This part keeps 230 V windings off a stator core and carries the covers over their ends.

- Datum: middle of the core; both ends are alike.
- Core: ±15 mm long, 68 mm across. It has 16 slots between parallel 3 mm teeth, from radius 21.3 to 32.6, each with a 2.2 mm mouth to the outside.
- Coil ends: 14 mm high at each end, wound tight against this part, from radius 16 outward.
- Covers: each has a roof 1.2 mm thick just beyond the coil ends, with a hole to be welded to this part: it is moulded at radius 15.675 and melts out to 15.8.
- Inside: a fixed tube of radius 14 at the core's face, 14.33 at −31.4.
- Rotor: bore radius 34.3.
- Heat: a cut-out opens at 130 °C; the material must not spread flame.
- 50,000 a year.

Loose slot liners would mean 16 papers and two end pieces to place by hand. Moulding the whole insulation round the core makes one piece that can't shift, in flame-retardant PA6-GF30.

The slot walls are 1.1 mm at the ends and 1.25 mm at mid-length. That taper lets the slot cores draw out both ways. End discs 1.2 mm thick keep the wire off the core's edges. They stop at radius 33.4, inside the iron's outer face, so they stay out of the air gap.

A neck rises 15.2 mm from each disc, past the coil ends and through the cover's roof. It holds the wire off the central tube and gives the weld its seat at radius 15.8. Its wall thins from 1.6 to 1.2 mm for draft, and its bore of radius 14.4 to 14.6 clears the tube.

The part in FreeCAD (millimetres):

```python
"""Slot insulation."""

from math import cos, radians, tan
import FreeCAD as App
import Part
from FreeCAD import Vector

STACK = 30
STATOR_R = 34
SLOTS, SLOT_IN, SLOT_OUT, TOOTH_W, SLOT_MOUTH = 16, 21.3, 32.6, 3, 2.2
LINER = 1.1
LINER_MID = 1.25
END_DISC = 1.2
NECK_IN, NECK_OUT, NECK_DRAFT = 14.4, 16, 0.2
COIL_H = 14
COVER_T = 1.2
SLOT_PITCH = 360 / SLOTS
DISC_Z = STACK / 2 + END_DISC
COIL_Z = DISC_Z + COIL_H

ORIGIN = Vector(0, 0, 0)
AXIS = Vector(0, 0, 1)


def turned(points):
    """The solid of revolution of an outline of (radius, height)."""
    outline = [Vector(r, 0, z) for r, z in points]
    return Part.Face(Part.makePolygon(outline + outline[:1])).revolve(ORIGIN, AXIS, 360)


def slot(inset=0.0):
    """Corners of a stator slot between parallel teeth, `inset` inside the iron."""
    half = radians(SLOT_PITCH / 2)
    side = [(x, x * tan(half) - (TOOTH_W / 2 + inset) / cos(half)) for x in (SLOT_IN + inset, SLOT_OUT - inset)]
    return [(x, -y) for x, y in side] + side[::-1]


def polygon(points, z):
    corners = [Vector(x, y, z) for x, y in points]
    return Part.makePolygon(corners + corners[:1])


def around(shape):
    """Copies of a shape, one in each slot."""
    return [shape.rotated(ORIGIN, AXIS, (i + 0.5) * SLOT_PITCH) for i in range(SLOTS)]


def punched_slots():
    body = Part.Face(polygon(slot(), -STACK / 2)).extrude(Vector(0, 0, STACK))
    body = body.makeFillet(0.6, [e for e in body.Edges if e.BoundBox.ZLength > STACK / 2])
    return around(body)


sections = []
for z, inset in ((0, LINER_MID), (DISC_Z, LINER)):
    corners = slot(inset)
    x_out = SLOT_OUT - inset
    mouth = SLOT_MOUTH / 2 - (inset - LINER)
    opening = [(x_out, -mouth), (STATOR_R + 3, -mouth), (STATOR_R + 3, mouth), (x_out, mouth)]
    sections.append(polygon(corners[:2] + opening + corners[2:], z))
room = Part.makeLoft(sections, True, True)

end = turned([(NECK_IN, STACK / 2), (STATOR_R - 0.6, STACK / 2), (STATOR_R - 0.7, DISC_Z), (NECK_OUT, DISC_Z),
              (NECK_OUT - NECK_DRAFT, COIL_Z + COVER_T), (NECK_IN + NECK_DRAFT, COIL_Z + COVER_T)])
# the seam of the rim falls in a slot mouth
end = end.rotated(ORIGIN, AXIS, SLOT_PITCH / 2)

insulation = end.fuse(punched_slots() + [end.mirror(ORIGIN, AXIS)])
insulation = insulation.cut(around(room) + around(room.mirror(ORIGIN, AXIS)))

result = insulation
Part.show(result)
```
